A small diaphragm air pump shakes as it runs, and its case lies on the user's lap. This part holds the pump and keeps the vibration from the case. Datum: the motor's axis, at the line between two fixing posts.

- Motor: steel, 32 mm in diameter and 42 mm long, from 21 mm on the tail side to 21 mm on the head side. The pump head beyond it is 35 mm in diameter. Together they weigh 200 g.
- Posts: 24.5 mm either side of the axis, 5.4 mm in diameter, ending 1 mm above it. Ribs beside them end 1.5 mm below it. A screw with a 9 mm washer seats on each post.
- A cradle with an arc of 38 mm diameter supports the part from below, 12 mm toward the head.
- The case floor is 21 mm under the axis.
- The pump must neither turn nor creep lengthwise.
- 30,000 a year.

Rubber can grip the motor and isolate it in one piece, so there is no separate clamp. EPDM is pressed in a two-part mould round a loose mandrel, which forms the bore.

The bore is 31.2 mm, 2.5 % under the motor's 32 mm. The sleeve is stretched on, and its grip over 30 mm of length keeps the motor from turning or creeping. The outside is 38 mm to suit the cradle, which leaves about 3 mm of rubber between steel and cradle. The sleeve reaches 15 mm toward the head, so it covers the cradle's place at 12 mm.

Two ears, 3 mm thick and 11 mm wide, lie in the plane of the axis. Their 5.6 mm holes pass over the posts. An ear fills the height from 1.5 mm below the axis to 1.5 mm above it, while the post ends at 1 mm. The washer therefore squeezes the rubber by 0.5 mm and then stops on the post, however hard the screw is driven, and the ear stays soft.

The part in build123d (millimetres):

```python
"""Pump sleeve. A rubber sleeve, 2.5 % under the motor's size, that hangs the pump between two posts."""

from build123d import *

LARGE_BOSS = 5.8
MOTOR_D = 32
MOUNT_LONG = 30
MOUNT_D = 38
EAR_Y = 24.5
EAR_THICK = 3
EAR_WIDE = 11
MOUNT_BORE = 0.975 * MOTOR_D

with BuildPart() as part:
    with BuildSketch():
        SlotCenterToCenter(2 * EAR_Y, EAR_WIDE, rotation=90)
        with Locations((0, -EAR_Y), (0, EAR_Y)):
            Circle(LARGE_BOSS / 2 - 0.1, mode=Mode.SUBTRACT)
    extrude(amount=EAR_THICK / 2, both=True)
    Cylinder(MOUNT_D / 2, MOUNT_LONG, rotation=(0, 90, 0))
    Cylinder(MOUNT_BORE / 2, MOUNT_LONG, rotation=(0, 90, 0), mode=Mode.SUBTRACT)

result = part.part
```
